- Slides sideways on one shaft, driven by a screw, and carries a cantilever arm.
- Datum: arm axis in the front face; y rearward, z up, in mm.
- Shaft: 16 diameter at (y 18, z 43), with two ball bushings 28 x 37.
- Screw nut: 23.97 diameter, 28 long, at (y 15, z -85). It enters from the left at x = -28, and its collar takes four M3 on a 24 square.
- Arm: 24.6 square root, 36 deep, with a loose steel strip 22 x 35 x 5 below to clamp it without play.
- Motor behind the arm: face at y = 43, pilot 22, M3 at (±15.5, 15.5); its screw runs through the arm.
- Small M3 fittings: sensors, cable bracket, earth lug.
- Loads: 100 N down, 366 ahead of the face; 75 N along the screw.
- Travel of at least 221 between plates 306 apart.
- 300 a year.

The hand load becomes a couple between shaft and nut: 100 × 384 / 128 = 300 N at the nut. All axes must stay true to each other, so I mill one piece from 6061-T6 and anodise it. The film insulates: anodised all over, the carriage would cut the arm off from its earth. So the earth lug's M3 thread, a seat 8 in diameter round it and the arm's socket are masked first and stay bare. The arm's root must be bare too, or it isn't surely earthed; I ask the arm's designer to keep the film off its last 36 mm. The clamped arm then bears on the socket's roof metal to metal.

Travel allows 85 mm of width. I use 80: two bushings end to end take 74, with a 3 mm shoulder. Their middle lies over the arm. Both go into one bore from the left, and screw heads keep them there.

A leg 22 wide and 30 thick reaches down to the nut. Where the cable bracket's screws cross it, 50 above the nut, it sees 300 × 50 / 1,950 = 8 MPa, so it is sized for the nut and for stiffness.

Arm socket and motor bore are cut in line from the front. The socket is 32 high: arm, strip and 2.4 mm below. Its lower corners, 5.1 in radius, stop the strip 1.7 above the floor, which leaves 0.7 mm to insert them. Two M6 set screws from below lift the strip and press the arm against the roof. Corner reliefs go sideways, so the roof bears over the arm's side walls.

CAD program (FreeCAD, mm):

```python
"""X carriage."""

import math
import FreeCAD as App
import Part
from FreeCAD import Vector

PORT_D = 6.35
ARM_Z = 235
SHAFT_Z = 278
SCREW_Z = 150
SHAFT_D = 16
BUSH_D = 28
BUSH_L = 37
X_NUT_D = 23.97
COLLAR_PITCH = 24
MOTOR_PITCH = 31
MOTOR_PILOT = 22
CARRIAGE_W, CARRIAGE_T, CARRIAGE_LOW, MOTOR_BOSS, BOSS_T, BOSS_R = 80, 36, -28, 44, 43, 4
LEG_X, LEG_W, LEG_T, LEG_R = -17, 22, 30, 5.5  # between the nut's collar at the left stop and the arm's set screws
CARRIAGE_RIGHT, CARRIAGE_LEFT, LEG_LEFT = CARRIAGE_W / 2, -CARRIAGE_W / 2, LEG_X - LEG_W / 2
SPIGOT, SOCKET_L, SOCKET_PLAY, SOCKET_LOW, SOCKET_R, RELIEF_X = 24.6, 36, 0.05, -19.7, 5.1, 11.8
LOCK_D = 6
LOCK_X = 2.5
LOCK_Y = (8, 27)
BUSH_STOP, KEEPER_OFF, KEEPER_SEAT, MOTOR_GRIP = 3, 12.1, 8.5, 4
Y_SENSOR = (-3.35, -23)
X_SENSOR_Z = -54
BRACKET_Z, BRACKET_PITCH, BRACKET_SINK, EARTH_AT = -35, 12, 4, (-35, -10)
TAPS = {2: (0.4, 1.6), 3: (0.5, 2.5), 4: (0.7, 3.3), 5: (0.8, 4.2), 6: (1, 5), PORT_D: (0.907, 5.5), 8: (1.25, 6.8)}
CLEAR = {2: 2.2, 3: 3.4, 4: 4.5, 5: 5.5}
POINT = math.tan(math.radians(31))
DOWN, LEFT, FRONT, BACK = Vector(0, 0, -1), Vector(-1, 0, 0), Vector(0, -1, 0), Vector(0, 1, 0)


def drilling(at, way, d, depth, thread=0, thread_depth=0):
    """The tools for a hole in the face at that point, which looks that way. d and depth are the drill's."""
    at = Vector(*at)
    tools = [Part.makeCylinder(thread / 2, thread_depth, at, -way)] if thread else []
    tools.append(Part.makeCylinder(d / 2, depth - thread_depth, at - way * thread_depth, -way))
    tools.append(Part.makeCone(d / 2, 0, d / 2 * POINT, at - way * depth, -way))
    return tools


def tapped(at, way, thread, depth):
    pitch, core = TAPS[thread]
    return drilling(at, way, core, depth + 3 * pitch, thread, depth)


def grid(pitch, about=(0, 0)):
    return [(about[0] + i * pitch[0] / 2, about[1] + j * pitch[1] / 2) for j in (-1, 1) for i in (-1, 1)]


def pair(x, y):
    return [(-x, y), (x, y)]


def seat(at, way, d, depth, lead_in=0.0):
    """The tools for a flat-bottomed bore, with a chamfer at its mouth."""
    at = Vector(*at)
    tools = [Part.makeCylinder(d / 2, depth, at, -way)]
    if lead_in:
        tools.append(Part.makeCone(d / 2 + lead_in, d / 2, lead_in, at, -way))
    return tools


def profile(start, *steps):
    """A face in the XZ plane. A step is [end] for a line, or [via, end] for an arc."""
    edges = []
    at = Vector(start[0], 0, start[1])
    for step in steps:
        points = [Vector(x, 0, z) for x, z in step]
        curve = Part.Arc(at, *points) if len(points) == 2 else Part.LineSegment(at, *points)
        edges.append(curve.toShape())
        at = points[-1]
    return Part.Face(Part.Wire(edges))


def bend(r):
    """How far the middle of a corner's fillet lies from each of the corner's sides."""
    return r * (1 - math.sqrt(0.5))


PILOT_BORE = MOTOR_PILOT + 0.05
BUSH_Y, BUSH_Z, NUT_Y, NUT_Z = CARRIAGE_T / 2, SHAFT_Z - ARM_Z, LEG_T / 2, SCREW_Z - ARM_Z
CARRIAGE_TOP, LEG_END = BUSH_Z + CARRIAGE_T / 2, NUT_Z - LEG_T / 2
KEEPERS = [(BUSH_Y + s * KEEPER_OFF, BUSH_Z + s * KEEPER_OFF) for s in (-1, 1)]
KEEPER_X = CARRIAGE_RIGHT - BUSH_STOP - 2 * BUSH_L
COLLAR_SCREWS = grid((COLLAR_PITCH, COLLAR_PITCH), (NUT_Y, NUT_Z))
Y_MOTOR_SCREWS = pair(MOTOR_PITCH / 2, MOTOR_PITCH / 2)
BRACKET_SCREWS = [(LEG_X + x, z) for x, z in pair(BRACKET_PITCH / 2, BRACKET_Z)]
BUSH_BORE, NUT_BORE, SHAFT_CLEAR, HEAD_SEAT = BUSH_D + 0.02, X_NUT_D + 0.03, SHAFT_D + 2, 6
LOCK_HOLES = [tapped((LOCK_X, y, CARRIAGE_LOW), DOWN, LOCK_D, SOCKET_LOW - CARRIAGE_LOW + 2) for y in LOCK_Y]
CARRIAGE_HOLES = [
    *[drilling((x, BOSS_T, z), BACK, CLEAR[3], MOTOR_GRIP + 1) for x, z in Y_MOTOR_SCREWS],
    *[drilling((x, 0, z), FRONT, CLEAR[3], LEG_T + 1) for x, z in BRACKET_SCREWS],
    *[tapped((x, 0, z), FRONT, 3, depth) for (x, z), depth in ((Y_SENSOR, 7.5), (EARTH_AT, 7))],
    *[tapped((KEEPER_X, y, z), LEFT, 4, 9.5) for y, z in KEEPERS],
    *[tapped((LEG_LEFT, y, z), LEFT, 3, 9) for y, z in COLLAR_SCREWS],
    tapped((LEG_LEFT, NUT_Y, X_SENSOR_Z), LEFT, 3, 7.5),
]


def socket_outline():
    """The arm's socket, with room for the gib below. Its reliefs go sideways, so that the roof bears over the tube's walls."""
    roof = SPIGOT / 2
    side = (SPIGOT + SOCKET_PLAY) / 2
    middle = roof - SOCKET_R
    rise = math.sqrt(SOCKET_R**2 - (side - RELIEF_X) ** 2)
    b = bend(SOCKET_R)
    return profile(
        (-side, roof),
        [(side, roof)],
        [(side, middle + rise)],
        [(RELIEF_X + SOCKET_R, middle), (side, middle - rise)],
        [(side, SOCKET_LOW + SOCKET_R)],
        [(side - b, SOCKET_LOW + b), (side - SOCKET_R, SOCKET_LOW)],
        [(-side + SOCKET_R, SOCKET_LOW)],
        [(-side + b, SOCKET_LOW + b), (-side, SOCKET_LOW + SOCKET_R)],
        [(-side, middle - rise)],
        [(-RELIEF_X - SOCKET_R, middle), (-side, middle + rise)],
        [(-side, roof)],
    )


leg_right = LEG_LEFT + LEG_W
b = bend(LEG_R)
front = profile(
    (LEG_LEFT, LEG_END),
    [(leg_right, LEG_END)],
    [(leg_right, CARRIAGE_LOW - LEG_R)],
    [(leg_right + b, CARRIAGE_LOW - b), (leg_right + LEG_R, CARRIAGE_LOW)],
    [(CARRIAGE_RIGHT, CARRIAGE_LOW)],
    [(CARRIAGE_RIGHT, CARRIAGE_TOP)],
    [(CARRIAGE_LEFT, CARRIAGE_TOP)],
    [(CARRIAGE_LEFT, CARRIAGE_LOW)],
    [(LEG_LEFT - LEG_R, CARRIAGE_LOW)],
    [(LEG_LEFT - b, CARRIAGE_LOW - b), (LEG_LEFT, CARRIAGE_LOW - LEG_R)],
    [(LEG_LEFT, LEG_END)],
)
carriage = front.extrude(BACK * CARRIAGE_T)
carriage = carriage.cut(Part.makeBox(CARRIAGE_W, CARRIAGE_T, CARRIAGE_LOW - LEG_END, Vector(LEG_X - CARRIAGE_W / 2, LEG_T, LEG_END)))

boss = Part.makeBox(MOTOR_BOSS, BOSS_T - CARRIAGE_T, MOTOR_BOSS, Vector(-MOTOR_BOSS / 2, CARRIAGE_T, -MOTOR_BOSS / 2))
boss = boss.makeFillet(BOSS_R, [e for e in boss.Edges if abs(e.Length - (BOSS_T - CARRIAGE_T)) < 1e-6])
carriage = carriage.fuse(boss).removeSplitter()

cuts = [
    # The arm's socket and the motor's bore lie in line
    [socket_outline().extrude(BACK * SOCKET_L)],
    seat((0, BOSS_T, 0), BACK, PILOT_BORE, BOSS_T, 0.4),
    *[seat((x, 0, z), FRONT, HEAD_SEAT, BOSS_T - MOTOR_GRIP) for x, z in Y_MOTOR_SCREWS],
    *[seat((x, 0, z), FRONT, HEAD_SEAT, BRACKET_SINK) for x, z in BRACKET_SCREWS],
    # Bushings against a shoulder, and the nut's seat
    seat((CARRIAGE_LEFT, BUSH_Y, BUSH_Z), LEFT, BUSH_BORE, CARRIAGE_W - BUSH_STOP, 0.5),
    seat((CARRIAGE_LEFT, BUSH_Y, BUSH_Z), LEFT, SHAFT_CLEAR, CARRIAGE_W),
    *[seat((CARRIAGE_LEFT, y, z), LEFT, KEEPER_SEAT, KEEPER_X - CARRIAGE_LEFT) for y, z in KEEPERS],
    seat((LEG_LEFT, NUT_Y, NUT_Z), LEFT, NUT_BORE, LEG_W, 0.5),
]
for tools in cuts + CARRIAGE_HOLES + LOCK_HOLES:
    for tool in tools:
        carriage = carriage.cut(tool)

# Anodised, but for the arm's socket, the earth lug's thread and a seat 8 in diameter round it: masked, they stay bare and conduct
result = carriage.removeSplitter()
Part.show(result)
```
